Please design the hinged upper half of a handlebar clamp, opened by hand; 300 a year, outdoors. In mm, x runs across the bar and y up from the clamp's foot.

It turns on a 5 roll pin at x 22, y 25.5, in an 8.2 slot between lugs of 6 radius. The clamp is 30 wide along the bar. Bars are 22.2 or 25.4. The smaller one's axis is at x 0, y 28; the larger one lies higher, on the flanks of the lower half's saddle, with its axis at x 0, y 30.2.

An M8 swing bolt, pinned at x -22, y 25.5, leans 7 degrees outward and draws the cap down by a wing nut on a spring washer 12.7 across. An 18 washer lies loose round the bolt, up to 7.3 from its pin, and stays under the cap.

The bolt pulls 1,600 N, and the bar pushes back with 3,200 N. If the nut slackens a turn or two, the bolt must not swing out.

The cap is 6061-T6, milled from flat bar, since 300 a year don't pay for a die. Its bore is 25.4 mm, so the larger bar fills it and the smaller one bears on a line near the crown. About 12 mm of metal stands above the bore.

At the hinge it is cut back to a tongue 7.8 mm thick, with a 5.3 mm hole, because a roll pin swells between the lugs.

On the other side a fork with an 8.8 mm slot passes the bolt. The washer's seat is cut square to the leaning bolt, 14.5 mm from its pin, and leaves a lip almost 2 mm high at the fork's tip. The nut must back off until the washer clears that lip before the bolt can swing.

The fork is most stressed where the washer's seat ends at the hump, 6.3 mm thick and 11.4 mm from the bolt: 1,600 x 11.4/(30 x 6.3²/6) gives 92 MPa, about a third of yield.

CAD program (build123d, mm):

```python
"""Clamp cap."""

from math import cos, radians, sin, tan
from build123d import *

CLAMP_WIDTH = 30
BAR_D, BAR_Y = 22.2, 28  # the saddle seats a 7/8 inch handlebar, the size of an ATV's bar beside its thumb lever
CAP_BORE = 25.4  # a 1 inch bar lies on the saddle's flanks, and fills the cap when that stands 10 degrees open
CAP_BEARS_AT = 18  # degrees from the crown toward the hinge, on the 7/8 inch bar
CAP_BORE_AT = (-(CAP_BORE - BAR_D) / 2 * sin(radians(CAP_BEARS_AT)), BAR_Y - (CAP_BORE - BAR_D) / 2 * cos(radians(CAP_BEARS_AT)))
PIN_X = 22
PIN_Y = 25.5
PIN_RUNNING_D = 5.3  # a roll pin swells between the lugs
LUG_R = 6
PROFILE_R = 1
CAP_R, CAP_CENTRE = 17.5, (2, 33.5)
CAP_BLEND = 6.5  # a cutter's radius, where the hump meets the fork and the knuckle
TONGUE, TONGUE_RELIEF_R = 7.8, 6.4
TONGUE_SLOPE, SHOULDER_SLOPE = 50, 25  # of the tongue's underside, and of the shoulders beside it
FORK_Y, FORK_TIP_X = 35, -34
FORK_SEAT, FORK_SEAT_SPAN, FORK_SEAT_R = 14.5, (-7.8, 11.5), 0.5  # along the bolt from its pin; aside, from the lip to the hump
FORK_LIP_Y, FORK_NOSE_R = 40.8, 2
FORK_SLOT, FORK_SLOT_END_X = 8.8, -18
BOLT_LEAN = 7  # outward, square to the fork's seat


def nearest(sketch, x, y):
    return sketch.vertices().sort_by_distance((x, y, 0))[0]


def on_bolt(along, aside=0):
    """A point of the clamp's profile, along the swing bolt from its pin and aside toward the bar."""
    lean = radians(BOLT_LEAN)
    return (-PIN_X - along * sin(lean) + aside * cos(lean), PIN_Y + along * cos(lean) + aside * sin(lean))


def on_lug(angle, radius=LUG_R):
    """A point round the hinge pin."""
    return (PIN_X + radius * cos(radians(angle)), PIN_Y + radius * sin(radians(angle)))


def cap_profile():
    """The outline of the clamp's cap: hump, fork, and the knuckle on its web."""
    heel = on_lug(270 - TONGUE_SLOPE)
    web_top = (heel[0] - (FORK_Y - heel[1]) / tan(radians(TONGUE_SLOPE)), FORK_Y)
    with BuildSketch() as profile:
        with Locations(CAP_CENTRE):
            Circle(CAP_R)
        Polygon((FORK_TIP_X, 0), (PIN_X, 0), (PIN_X, PIN_Y), heel, web_top, (FORK_TIP_X, FORK_Y), align=None, mode=Mode.SUBTRACT)
        Polygon((FORK_TIP_X, FORK_Y), (0, FORK_Y), (0, FORK_LIP_Y), (FORK_TIP_X, FORK_LIP_Y), align=None)
        Polygon(heel, (PIN_X, PIN_Y), web_top, align=None)
        with Locations((PIN_X, PIN_Y)):
            Circle(LUG_R)
        with Locations(CAP_BORE_AT):
            Circle(CAP_BORE / 2, mode=Mode.SUBTRACT)
        fillet([nearest(profile, *on_lug(90)), nearest(profile, FORK_SLOT_END_X, FORK_LIP_Y)], CAP_BLEND)
        fillet([nearest(profile, FORK_TIP_X, FORK_Y), nearest(profile, -CAP_BORE / 2, FORK_Y)], FORK_NOSE_R)
        fillet([nearest(profile, FORK_TIP_X, FORK_LIP_Y), nearest(profile, CAP_BORE / 2, BAR_Y)], PROFILE_R)
    return profile.sketch


def tongue_relief():
    """What is cut away each side of the tongue, to clear the base's lug and the flank below it."""
    with BuildSketch() as relief:
        with Locations(Location((PIN_X, PIN_Y), SHOULDER_SLOPE)):
            Circle(TONGUE_RELIEF_R)
            Rectangle(2 * LUG_R, 2 * TONGUE_RELIEF_R, align=(Align.MAX, Align.CENTER))
    return relief.sketch


with BuildPart() as cap:
    extrude(cap_profile(), amount=CLAMP_WIDTH / 2, both=True)
    with BuildSketch():  # the spring washer's seat, which leaves a lip at the fork's tip
        with Locations(Location(on_bolt(FORK_SEAT, FORK_SEAT_SPAN[0]), BOLT_LEAN)):
            RectangleRounded(FORK_SEAT_SPAN[1] - FORK_SEAT_SPAN[0], LUG_R, FORK_SEAT_R, align=Align.MIN)
    extrude(amount=CLAMP_WIDTH / 2, both=True, mode=Mode.SUBTRACT)
    for side in (-1, 1):  # the knuckle is cut back to a tongue between the base's lugs
        with BuildSketch(Plane.XY.offset(side * TONGUE / 2)):
            add(tongue_relief())
        extrude(amount=side * CLAMP_WIDTH, mode=Mode.SUBTRACT)
    with Locations((PIN_X, PIN_Y)):
        Hole(PIN_RUNNING_D / 2)
    with Locations((FORK_SLOT_END_X, FORK_Y)):
        Box(CLAMP_WIDTH, CLAMP_WIDTH, FORK_SLOT, align=(Align.MAX, Align.CENTER, Align.CENTER), mode=Mode.SUBTRACT)

result = cap.part
```
